Two of these, back to back and identical, form a mecanum wheel of 152 mm for an indoor robot and hold its 16 rollers. Datum is the wheel's axis and the mid-plane between the pair. Roller centres lie on a radius of 67.5 mm, at 22.5° steps; each roller's axis is at 45° to the wheel's and leans anticlockwise as it comes towards the viewer. A roller is 36 mm long, 17 mm in diameter in the middle and 14.7 mm at its ends. It turns on a sleeve that ends 18.5 mm from its middle and is clamped there, square to its axis, by an M3 screw. A seat carries up to 385 N. A spacer ring, 54 mm across, holds the middles of the pair 23 mm apart; three M4 screws pass through plates and ring on a 46 mm circle, three more, midway between them, fix one plate to the ring, and a 19.8 mm pilot centres the wheel. The robot has two wheels of this hand, so 4,000 plates are needed a year, for dry rooms.

Sixteen slanted seats in one piece, 4,000 times a year, pay for a set of dies. I blank, draw and pierce the plate from DC01, a soft steel for cold forming, and plate it against rust.

It is 1.2 mm thick. On a 3 mm screw, 385 N gives 385/(3 × 1.2) = 107 MPa in the hole's edge.

The middle disc stands 11.5 mm off the mid-plane to meet the spacer. Round it the sheet dips into a valley where the two plates touch, then climbs to a rim at 18 mm. This double dish stiffens thin sheet against sideways push. Sixteen notches pressed into the rim give each roller a flat seat square to its axis, with a 3.2 mm hole. The rim is trimmed to a radius of 64 mm, inside the rollers' running circle, with a small lobe left round each hole.

A 20 mm hexagon in the middle fits over the pilot. Six hexagonal windows and two 3 mm locating holes are pierced in the valley.

The part in FreeCAD (millimetres):

```python
"""Left wheel plate."""

import math
import FreeCAD as App
import Part
from FreeCAD import Vector

WHEEL_D = 152
M4_CLEAR = 4.5
ROLLERS = 16
ROLLER_STEP = 360 / ROLLERS
ROLLER_ANGLE = 45
ROLLER_PHASE = 0.5  # steps from a locating hole to the first roller
ROLLER_D = 17
ROLLER_CIRCLE_R = (WHEEL_D - ROLLER_D) / 2
SEAT = 18.5  # from a roller's middle to its seat
PLATE_T = 1.2
PLATE_BEND, TROUGH_R = 2.4, 4.5
DISC_H, DISC_R = 11.5, 28.5
VALLEY_R, VALLEY_BEND = (33, 46), (6, 9)  # its radii let the windows be punched along the draw
RIM_H, RIM_R, CONE_R = 18, 64, 62.5
FLANK = 8.4  # from a roller's axis to the face that runs beside it
LOBE_TOP, LOBE_R, LOBE_ANGLE = 3.8, 3, 30  # round each axle hole, seen along the wheel's axis
AXLE_HOLE = 3.2
CENTRE_HEX = 20
WHEEL_BOLT_R = 23
WINDOW_R, WINDOW_HEX, WINDOW_CORNER = 40.5, 14, 1
LOCATING_D = 3

X, Z = Vector(1, 0, 0), Vector(0, 0, 1)


def sin(a):
    return math.sin(math.radians(a))


def tan(a):
    return math.tan(math.radians(a))


def roller_place(k):
    """z along the roller's axis, x outward from the wheel's."""
    turn = App.Placement(Vector(), App.Rotation(Z, (k + ROLLER_PHASE) * ROLLER_STEP))
    return turn * App.Placement(Vector(ROLLER_CIRCLE_R, 0, 0), App.Rotation(X, -ROLLER_ANGLE))


def polar(r, count, start=0):
    """Points spread evenly round the wheel's axis."""
    angles = [math.radians(start + i * 360 / count) for i in range(count)]
    return [Vector(r * math.cos(a), r * math.sin(a), 0) for a in angles]


def around(shape):
    """A copy of the shape for each roller."""
    return [shape.rotated(Vector(), Z, k * ROLLER_STEP) for k in range(ROLLERS)]


def rounded(points, radii):
    """The face of a polygon, each corner rounded to its radius (0: sharp)."""
    corners = []
    for i, (p, r) in enumerate(zip(points, radii)):
        if not r:
            corners.append((p, None, p))
            continue
        a = (points[i - 1] - p).normalize()
        b = (points[(i + 1) % len(points)] - p).normalize()
        half = a.getAngle(b) / 2
        reach = r / math.tan(half)
        middle = p + (a + b).normalize() * (r / math.sin(half) - r)
        corners.append((p + a * reach, middle, p + b * reach))
    edges = []
    for i, (start, middle, end) in enumerate(corners):
        if middle is not None:
            edges.append(Part.Arc(start, middle, end).toShape())
        edges.append(Part.LineSegment(end, corners[(i + 1) % len(corners)][0]).toShape())
    return Part.Face(Part.Wire(edges))


def plate_form(skin, reach):
    """All that lies under the plate's inner skin (0) or its outer one (PLATE_T): a dish, with a notch for each roller's seat."""
    convex = PLATE_BEND + skin

    # both normals are square to their roller's radius, so the planes lie as far from the wheel's centre as from the roller's
    seat = roller_place(0).Rotation.multVec(Z)
    flank = roller_place(1).Rotation.multVec(Vector(0, -1, 0))
    trough = seat.cross(flank)
    outward = trough * (1 / trough.Length)
    corner = (flank.cross(outward) * (SEAT + skin) + outward.cross(seat) * (FLANK + skin)) * (1 / trough.Length)
    corner = corner + outward * VALLEY_R[1]
    arms = [corner + way * 25 for way in (outward.cross(seat), flank.cross(outward))]
    notch = rounded([corner] + arms, [TROUGH_R + PLATE_T - skin, 0, 0]).extrude(outward * (reach - VALLEY_R[1] + 5))

    # the skin moves the corners of each slope sideways too
    inner = skin * math.tan(math.atan2(DISC_H, VALLEY_R[0] - DISC_R) / 2)
    outer = skin * math.tan(math.atan2(RIM_H, CONE_R - VALLEY_R[1]) / 2)
    top = RIM_H + skin
    profile = [
        (0, DISC_H + skin, 0),
        (DISC_R + inner, DISC_H + skin, convex),
        (VALLEY_R[0] + inner, skin, VALLEY_BEND[0] - skin),
        (VALLEY_R[1] - outer, skin, VALLEY_BEND[1] - skin),
        (CONE_R - outer, top, convex),
        (reach + skin, top, 0),
        (reach + skin, -10 - skin, 0),
        (0, -10 - skin, 0),
    ]
    face = rounded([Vector(x, 0, z) for x, z, r in profile], [r for x, z, r in profile])
    form = face.revolve(Vector(), Z, 360).cut(around(notch))
    rim_edges = [e for e in form.Edges if isinstance(e.Curve, Part.Line) and abs(e.CenterOfMass.z - top) < 1e-4]
    return form.makeFillet(convex, rim_edges)


DISC_HOLES = polar(WHEEL_BOLT_R, 6)
WINDOWS = polar(WINDOW_R, 6, 30)
LOCATING_HOLES = polar(WINDOW_R, 2)


def drawn_dish():
    """A left-hand wheel's plate, drawn and trimmed, with a lobe for each axle."""
    eye = roller_place(0).multVec(Vector(0, 0, SEAT + PLATE_T / 2))
    tip = LOBE_TOP - LOBE_R + LOBE_R / sin(LOBE_ANGLE)
    height = RIM_H + 5
    points = [Vector(tip, 0, 0), Vector(tip - 15, 15 * tan(LOBE_ANGLE), 0), Vector(tip - 15, -15 * tan(LOBE_ANGLE), 0)]
    lobe = rounded(points, [LOBE_R, 0, 0]).extrude(Vector(0, 0, height))
    place = App.Placement(Vector(eye.x, eye.y, -1), App.Rotation(Z, ROLLER_PHASE * ROLLER_STEP))
    lobe = lobe.transformed(place.toMatrix())

    trim = Part.makeCylinder(RIM_R, height, Vector(0, 0, -1)).multiFuse(around(lobe)).removeSplitter()
    roots = []
    for e in trim.Edges:
        c = e.CenterOfMass
        if isinstance(e.Curve, Part.Line) and 0 < c.z < RIM_H and math.hypot(c.x, c.y) < RIM_R + 0.1:
            roots.append(e)
    trim = trim.makeFillet(LOBE_R, roots)

    dish = plate_form(PLATE_T, WHEEL_D / 2).cut(plate_form(0, WHEEL_D / 2 + 3))
    return dish.common(trim)


def hex_punch(flats, centre):
    """A hexagonal punch with a corner towards +x."""
    points = [centre + p + Vector(0, 0, -1) for p in polar(flats / 2 / math.cos(math.pi / 6), 6)]
    return rounded(points, [WINDOW_CORNER] * 6).extrude(Vector(0, 0, RIM_H))


def round_punch(d, centre):
    return Part.makeCylinder(d / 2, RIM_H, centre + Vector(0, 0, -1))


punches = [hex_punch(CENTRE_HEX, Vector())]
punches += [hex_punch(WINDOW_HEX, p) for p in WINDOWS]
punches += [round_punch(M4_CLEAR, p) for p in DISC_HOLES]
punches += [round_punch(LOCATING_D, p) for p in LOCATING_HOLES]

axle_hole = Part.makeCylinder(AXLE_HOLE / 2, 4 * PLATE_T, Vector(0, 0, SEAT - 2 * PLATE_T))
axle_holes = [axle_hole.transformed(roller_place(k).toMatrix()) for k in range(ROLLERS)]

plate = drawn_dish().cut(punches).cut(axle_holes)

result = plate
Part.show(result)
```
